This is the outer body of a bayonet radiator cap: the part the rider grips, and the one that hooks under the neck's cams. Heights are from the face that props the cap's spring disc; "down" is toward the radiator.

- Neck: 43 mm over the cams. Two opposite notches, 11 mm wide, 38 mm across their floors.
- Faces bearing on the cams: 5.5 mm down, flat out to 43 mm across.
- It turns on a 7 mm journal, which runs from the datum to 1.0 mm up. Above that is a head 8.6 mm across and 1.3 mm high, which must not stand proud.
- The spring disc is 39 mm across. Its rim bends up to 1.1 mm upward.
- Pull on the cams: 210 N in all. Turning: 2 N·m by gloved fingers.
- Room: 65 mm across, 4 mm above the datum.
- Hot coolant and weather; 500,000 a year.

One drawn pan can do everything here: 304 stainless, 0.8 mm, blanked, drawn, trimmed and pierced, with the lugs folded in afterwards.

The 43.8 mm bore clears the cams by 0.4 mm a side. The lugs are 9.8 mm wide and end at 40.2 mm across. Each takes 105 N; at the middle of its flat, 1.5 mm from the wall's middle, that gives 105 × 1.5 / (9.8 × 0.8² / 6) = 151 MPa, below 304's yield of about 205. At the tip it would be 221, so this needs a load test. Their bends are coined to 0.4 mm inside, which keeps the bearing face flat to 43 mm. Reliefs 1.2 mm deep free the bends from the skirt.

A centre recess 1.6 mm deep hides the journal's head, and its inner side props the disc with room for the rim to bend. The 0.8 mm floor on a 1.0 mm journal leaves 0.2 mm of end play, and the hole is 7.2 mm. Two ears, 58.5 mm over all, bring 2 N·m down to 34 N at each tip.

The part in OpenSCAD (millimetres):

```openscad
/*
Shell. The pan with a lug on each side, between reliefs in the skirt; the lugs leave the draw die standing up.

The shell lies upside down: z = 0 is its outside top, z runs toward the radiator, and the face that props the spring disc is at z = 2.4.
*/

$fn = 96;
FN_LARGE = 192;  // for the pan and what follows its wall
eps = 0.01;

NECK_D = 43;
NECK_PLAY = 0.4;
SHELL_T = 0.8;
SHELL_H = 7.5;
SHELL_R = 2.4;
SHELL_D = NECK_D + 2 * (NECK_PLAY + SHELL_T);
OVER_EARS = 58.5;
EAR_D = 15.2;
EAR_BLEND = 3.5;
// the lugs hook under the cams of the 43 mm neck, which carry the lead-in ramps
LUG_W = 9.8;
LUG_GAP = 40.2;
LUG_CORNER = 0.4;
LUG_R = NECK_PLAY;  // coined, so that the lug is flat out to the cam's edge
RELIEF_DEPTH = 1.2;
RELIEF_FLAT = 2.4;
RELIEF_W = 5.5;
RELIEF_R = 1;
// takes the rivet's head and props the spring disc
RECESS_D = 10;
RECESS_MOUTH = 27;
RECESS_H = 1.6;
RECESS_R = 3;
JOURNAL_D = 7;
RIVET_PLAY = 0.2;

// points of an arc about c, from angle a to angle b
function arc(c, r, a, b) =
    let (n = ceil(abs(b - a) / 5))
    [for (i = [0:n]) let (t = a + (b - a) * i / n) c + r * [cos(t), sin(t)]];

// a disc with a rounded bottom edge, its skin moved inward by inset
module rounded_disc(r, height, inset) {
    rotate_extrude()
        polygon(concat(
            [[0, inset]],
            arc([r - SHELL_R, SHELL_R], SHELL_R - inset, 270, 360),
            [[r - inset, height], [0, height]]
        ));
}

// the round that hollows the blend between pan and ear, flared at the bottom edge
module blend_cutter(height, inset) {
    rotate_extrude()
        polygon(concat(
            [[0, height + eps], [EAR_BLEND + inset, height + eps]],
            arc([EAR_BLEND + SHELL_R, SHELL_R], SHELL_R - inset, 180, 270),
            [[EAR_BLEND + SHELL_R, inset - eps], [0, inset - eps]]
        ));
}

module recess(inset) {
    slope = atan(2 * RECESS_H / (RECESS_MOUTH - RECESS_D));
    tangent = RECESS_R * tan(slope / 2);
    rotate_extrude($fn = FN_LARGE)
        polygon(concat(
            [[0, inset - eps], [RECESS_MOUTH / 2 + tangent, inset - eps]],
            arc([RECESS_MOUTH / 2 + tangent, RECESS_R], RECESS_R - inset, 270, 270 - slope),
            arc([RECESS_D / 2 - tangent, RECESS_H - RECESS_R], RECESS_R + inset, 90 - slope, 90),
            [[0, RECESS_H + inset]]
        ));
}

// The outside of the drawn pan, with its ears and the recess for the rivet.
// An inset moves the skin inward.
module shell_form(height, inset = 0) {
    pan_r = SHELL_D / 2;
    ear_r = EAR_D / 2;
    ear_y = OVER_EARS / 2 - ear_r;
    // centre of the blend between pan and ear
    to_pan = pan_r + EAR_BLEND;
    to_ear = ear_r + EAR_BLEND;
    blend_y = (pow(to_pan, 2) - pow(to_ear, 2) + pow(ear_y, 2)) / (2 * ear_y);
    blend_x = sqrt(pow(to_pan, 2) - pow(blend_y, 2));

    difference() {
        union() {
            rounded_disc(pan_r, height, inset, $fn = FN_LARGE);
            for (my = [0, 1]) mirror([0, my, 0]) {
                translate([0, ear_y, 0])
                    rounded_disc(ear_r, height, inset);
                for (mx = [0, 1]) mirror([mx, 0, 0])
                    difference() {
                        translate([0, 0, inset])
                            linear_extrude(height - inset)
                                polygon([[0, 0], [blend_x, blend_y], [0, ear_y]]);
                        translate([blend_x, blend_y, 0])
                            blend_cutter(height, inset);
                    }
            }
        }
        recess(inset);
    }
}

module shell_pan(height) {
    difference() {
        shell_form(height);
        shell_form(height + eps, SHELL_T);
    }
}

wall = (SHELL_D - SHELL_T) / 2;
bend = LUG_R + SHELL_T / 2;
side = LUG_W / 2;
low = SHELL_H - RELIEF_DEPTH;
turn = wall - bend;
outer_r = bend + SHELL_T / 2;
inner_r = bend - SHELL_T / 2;

module lugs() {
    intersection() {
        rotate_extrude($fn = FN_LARGE)
            polygon(concat(
                [[turn + outer_r, SHELL_H - eps]],
                arc([turn, SHELL_H], outer_r, 0, 90),
                [
                    [LUG_GAP / 2 - eps, SHELL_H + outer_r],
                    [LUG_GAP / 2 - eps, SHELL_H + inner_r]
                ],
                arc([turn, SHELL_H], inner_r, 90, 0),
                [[turn + inner_r, SHELL_H - eps]]
            ));
        linear_extrude(4 * SHELL_H, center = true)
            offset(r = LUG_CORNER) offset(delta = -LUG_CORNER)
                difference() {
                    square([2 * SHELL_D, LUG_W], center = true);
                    circle(d = LUG_GAP, $fn = FN_LARGE);
                }
    }
}

module relief_profile() {
    slope = atan(RELIEF_DEPTH / (RELIEF_W - RELIEF_FLAT));
    polygon(concat(
        arc([side + RELIEF_R, low + RELIEF_R], RELIEF_R, 180, 270),
        arc([side + RELIEF_FLAT - RELIEF_R * tan(slope / 2), low + RELIEF_R], RELIEF_R, 270, 270 + slope),
        [
            [side + RELIEF_W, SHELL_H],
            [side + RELIEF_W, SHELL_H + eps],
            [side, SHELL_H + eps]
        ]
    ));
}

module relief() {
    rotate([90, 0, 90])
        linear_extrude(2 * SHELL_D, center = true)
            relief_profile();
}

module shell() {
    difference() {
        union() {
            difference() {
                shell_pan(SHELL_H);
                relief();
                mirror([0, 1, 0]) relief();
            }
            lugs();
        }
        cylinder(h = SHELL_H, d = JOURNAL_D + RIVET_PLAY, center = true);
    }
}

shell();
```
